- Floor and sides of a file drawer. 20,000 a year.
- Datum: floor's front edge; heights from the rims.
- Letter folders: 324 rods rest on the rims and slide along them; folders hang 240.
- Legal folders: two crossbars, 2.28 thick and 20 deep, lie over the rims 47 and 432 back and must not wander.
- Slides: mounting faces 334.2 apart, 12.7 thick, centred 78 down. Their 1.2 webs have windows 24.5 × 9 at 45.5 and 429.5 back, and a 5 mm catch nib at 237.5.
- Lock dog, right side: rear face 50.7 back, tip 156.8 from the middle. Its lower end is 45.5 down locked, 32.2 unlocked. It can be pushed up, and must be when a drawer shuts late.
- End walls are welded inside.
- Load: 32 kg; 220 N pull when locked. Dry office.

One U of 0.76 mild steel does it all. It is 308 wide, so the rods reach over the rims, and 255 high, which leaves 251 above the floor's ribs. Being wider than its legs are high, it can be folded on a brake. The rims are hemmed outward and unbroken, so folders slide freely. Pairs of pips below them hold each crossbar's ends.

Two hooks a side are stepped out of the sheet to hang in the slides' windows. Each carries 79 N at 2 mm: 158 / 2.3 = 69 MPa. A hole takes the catch nib.

On the right a striker, 8 out and 50 long, starts 2.5 behind the dog with its top 39.6 down, so the dog bites 5.9 when locked and clears it when not. Its tail is a 24 degree ramp that lifts the dog as the drawer shuts.

Ribs, pips and tabs are formed in the die before folding. Powder coating follows welding.

The model, in CadQuery:

```python
"""File body. The origin is midway across, 2 behind the floor's front edge and on its underside; y runs back, and the rims are at z = 255."""

import cadquery as cq

T = 0.76  # 22 gauge: panels, fascia, drawer bodies
R, GAP = 1, 0.5  # inside radius of bends; room between flanges
W = 381
BUMPER_H = 2
BODY_W, BODY_L = 308, 490  # the rims take the 324 mm rods of letter hanging folders
FILE_SIDE = 255
HEM_R = 0.5
HEM_L = 8.5
NOTCH_Y, NOTCH_PITCH, NOTCHES = 45, 55, 8  # first to last takes the 400 mm rods of legal folders
PIP_D, PIP_H, PIP_PITCH, PIP_DROP = 3, 2, 9, 16  # under the file drawer's rims
LUG_R, LUG_GAP, LUG_CORNER = 0.5, 1.5, 2  # tabs stepped out of the sides: bend radius, cut round them, corners
HOOK_L, HOOK_OUT, HOOK_H = 24, 2.9, 6.4
STRIKER_L, STRIKER_OUT, STRIKER_H, STRIKER_DROP = 50, 8, 12, 40
RAMP_L, RAMP_END, RAMP_TOP = 26, 3, 0.7
RIB_L, RIB_W, RIB_H, RIB_X = 195, 8, 3, 40  # across the floors, staggered
NOTCH_YS = [NOTCH_Y + i * NOTCH_PITCH for i in range(NOTCHES)]
FILE_BAR_YS = NOTCH_YS[0], NOTCH_YS[-1]
PIPS = [(y + s * PIP_PITCH / 2, FILE_SIDE - PIP_DROP) for y in FILE_BAR_YS for s in (-1, 1)]
RIBS = [((-1) ** i * RIB_X, y + NOTCH_PITCH / 2) for i, y in enumerate(NOTCH_YS[:-1])]
SLIDE_Y = 10
SLIDE_DROP = 78
CASE_HOLES = (67, 451)
WINDOWS = (35, 419)
WINDOW_H = 9
CATCH_AT = 227
NIB_D = 5
OVERTRAVEL = 1.5  # the bumpers meet the case so far before a slide is home
INNER_Y = SLIDE_Y - OVERTRAVEL
CASE_SCREW_YS = [SLIDE_Y + y for y in CASE_HOLES]
UPRIGHT_HOLE = 19
UPRIGHT_YS = (CASE_SCREW_YS[0] - UPRIGHT_HOLE, CASE_SCREW_YS[1] + UPRIGHT_HOLE)
UPRIGHT_Y = UPRIGHT_YS[0]
BAR_T = 2.66
BAR_W = 24
DOG_PLAY = 2.5
STRIKER_Y = UPRIGHT_Y - BAR_W / 2 + BAR_T + DOG_PLAY + STRIKER_L / 2
SIDES = (-1, 1)


def emboss(body, plane, places, length, width, h, t):
    """Raises flat-topped ribs or pips from sheet whose underside lies in the plane."""
    base = cq.Workplane(plane).pushPoints(places)
    if length > width:
        base = base.slot2D(length + 2 * h, width + 2 * h)
    else:
        base = base.circle(width / 2 + h)
    raised = base.extrude(h, taper=45)
    return body.union(raised.translate(plane.zDir * t)).cut(raised)


def lug(length, out, h):
    # A tab stepped out of a drawer's side and turned down
    r = LUG_R + T / 2
    return (
        cq.Workplane("XZ")
        .moveTo(-T / 2, 3 * LUG_GAP)
        .lineTo(-T / 2, r)
        .tangentArcPoint((r, -T / 2), relative=False)
        .lineTo(out - r, -T / 2)
        .tangentArcPoint((out - T / 2, -r), relative=False)
        .lineTo(out - T / 2, -h)
        .lineTo(out + T / 2, -h)
        .lineTo(out + T / 2, -r)
        .tangentArcPoint((out - r, T / 2), relative=False)
        .lineTo(r, T / 2)
        .tangentArcPoint((T / 2, r), relative=False)
        .lineTo(T / 2, 3 * LUG_GAP)
        .close()
        .extrude(length / 2, both=True)
        .faces("<Z")
        .edges("|X")
        .fillet(LUG_CORNER)
    )


def striker():
    # Its shelf meets the dog edge on; its tail is a ramp that lifts the lock bar as an open drawer is pushed home
    heel, notch = STRIKER_L / 2 - LUG_CORNER, -LUG_CORNER
    crest, tip = STRIKER_L / 2 + LUG_GAP, STRIKER_L / 2 + RAMP_L
    ramp = (
        cq.Workplane("YZ", origin=(STRIKER_OUT, 0, 0))
        .polyline([(heel, -STRIKER_H), (tip, -STRIKER_H), (tip, RAMP_END - STRIKER_H), (crest + RAMP_END, RAMP_TOP), (crest, RAMP_TOP),
                   (crest, notch), (heel, notch)])
        .close()
        .extrude(T / 2, both=True)
        .edges("|X")
        .filter(lambda e: e.Center().y > heel + GAP)
        .fillet(R)
    )
    return lug(STRIKER_L, STRIKER_OUT, STRIKER_H).union(ramp)


def drawer_body(side):
    # A ribbed floor, and sides with hemmed rims and the hooks that hang it in the slides
    x, rim = (BODY_W - T) / 2, side - HEM_R - T
    inside, outside = x - T / 2, x + T / 2
    slide_z, hook = side - SLIDE_DROP, lug(HOOK_L, HOOK_OUT, HOOK_H)
    lugs = [(hook, s, INNER_Y + y, slide_z + (T - WINDOW_H) / 2) for s in SIDES for y in WINDOWS]
    lugs += [(striker(), 1, STRIKER_Y, side - STRIKER_DROP)]
    body = (
        cq.Workplane("XZ", origin=(0, -BUMPER_H, 0))
        .moveTo(0, 0)
        .lineTo(outside - R - T, 0)
        .tangentArcPoint((outside, R + T), relative=False)
        .lineTo(outside, rim)
        .tangentArcPoint((outside + 2 * HEM_R, rim), relative=False)
        .lineTo(outside + 2 * HEM_R, side - HEM_L)
        .lineTo(outside + 2 * HEM_R + T, side - HEM_L)
        .lineTo(outside + 2 * HEM_R + T, rim)
        .tangentArcPoint((inside, rim), relative=False)
        .lineTo(inside, T + R)
        .tangentArcPoint((inside - R, T), relative=False)
        .lineTo(0, T)
        .close()
        .extrude(-BODY_L)
        .mirror("YZ", union=True)
    )
    body = emboss(body, cq.Plane.XY(), RIBS, RIB_L, RIB_W, RIB_H, T)
    # for the slides' catches
    body = body.cut(cq.Workplane("YZ", origin=(0, INNER_Y + CATCH_AT, slide_z)).circle(NIB_D / 2 + 0.3).extrude(W, both=True))
    for tab, s, y, z in lugs:
        box = tab.val().BoundingBox()
        height = box.xmax - box.zmin + 2 * LUG_GAP
        opening = (  # the opening that the tab comes from
            cq.Workplane("YZ", origin=(s * x, y + box.center.y, z + 2 * LUG_GAP - height / 2))
            .rect(box.ylen + 2 * LUG_GAP, height)
            .extrude(T, both=True)
            .edges("|X")
            .fillet(LUG_R)
        )
        placed = tab.rotate((0, 0, 0), (0, 0, 1), 90 - 90 * s).translate((s * x, y, z))
        body = body.cut(opening).union(placed)
    return body


# Folders slide on its unbroken rims; pairs of pips below them keep the file bars in place
body = drawer_body(FILE_SIDE)
for s in SIDES:
    plane = cq.Plane(origin=(s * BODY_W / 2, 0, 0), xDir=(0, 1, 0), normal=(-s, 0, 0))
    body = emboss(body, plane, [(y, -s * z) for y, z in PIPS], PIP_D, PIP_D, PIP_H, T)

result = body
```
